- Two of these plates hold the upper end of a hydraulic cylinder behind a painting arm's column, one on each side of its rod end.
- Datum: the axis of the M12 bolt through both plates and the rod end's ball. The ball is 16 mm wide and its housing 32 mm across.
- The column's rear face carries a welded pad, 90 mm tall, whose surface is 39 mm from the datum. The column's own wall under the pad is only 2.5 mm.
- Load: up to 8 kN push and 6 kN pull on the pair, within 6° of the column's length.
- Paint booth air; ten plates a year.

Each plate takes 4 kN at 39 mm from the pad, a moment of 156 N·m. The root is therefore long, 72 mm, which leaves 9 mm of the pad at each end for the weld. With 8 mm of thickness the root sees only 23 MPa. The length matters more for the thin column wall, because it spreads the load.

From the root the outline tapers to 28 mm at the tip, with 12 mm corner radii. The bolt's hole is 12.2 and bears 42 MPa. Between hole and pad there is room for the 32 mm housing with 23 mm to spare.

A flat shape in mild steel needs only the laser, and it welds readily. The hole is finished in line with its twin after welding, since heat would pull two finished holes apart.

The part in build123d (millimetres):

```python
"""Column lug."""

from math import radians, tan
from build123d import *

LEAN_HEAD = (-70, 573)
LUG_T = 8
COLUMN_D = 50
PAD_T = 6
DOWN = (0, 0, -1)
ON_FLOOR = (Align.CENTER, Align.CENTER, Align.MIN)
DRILL_POINT = tan(radians(31))
MOUTHS = {"ream": 0.4, "sink": 1.5}


def toward(at, way, across=None):
    """A place at a point, with its z along a direction."""
    return Plane(origin=at, z_dir=way, x_dir=across).location


def cut_holes(kind, points, way, d, depth, blind, pitch=0):
    """Under a blind thread the tap drill goes three pitches deeper; a blind hole ends in the drill's point."""
    core = d - pitch
    end = depth + (3 * pitch if pitch else 1 if kind == "ream" else 0) * blind
    with Locations(*[toward(p, way) for p in points]):
        Cylinder(d / 2, depth, align=ON_FLOOR, mode=Mode.SUBTRACT)
        if kind in MOUTHS:
            Cone(d / 2 + MOUTHS[kind], d / 2, MOUTHS[kind], align=ON_FLOOR, mode=Mode.SUBTRACT)
        if end > depth:
            Cylinder(core / 2, end, align=ON_FLOOR, mode=Mode.SUBTRACT)
        if blind:
            with Locations((0, 0, end)):
                Cone(core / 2, 0, core / 2 * DRILL_POINT, align=ON_FLOOR, mode=Mode.SUBTRACT)


def drilled(points, d, depth, way=DOWN, blind=False):
    cut_holes("drill", points, way, d, depth, blind)


def outline(*corners):
    """A polygon in the open sketch; a third number rounds that corner."""
    Polygon(*[c[:2] for c in corners], align=None)
    for x, y, *radius in corners:
        if radius:
            fillet(vertices().sort_by_distance((x, y, 0))[0], radius[0])


reach = -LEAN_HEAD[0] - COLUMN_D / 2 - PAD_T
with BuildPart() as lug:
    with BuildSketch():
        outline((reach, -36), (reach, 36), (-17, 14, 12), (-17, -14, 12))
    extrude(amount=LUG_T)
    drilled([(0, 0, LUG_T)], 12.2, LUG_T)

result = lug.part
```
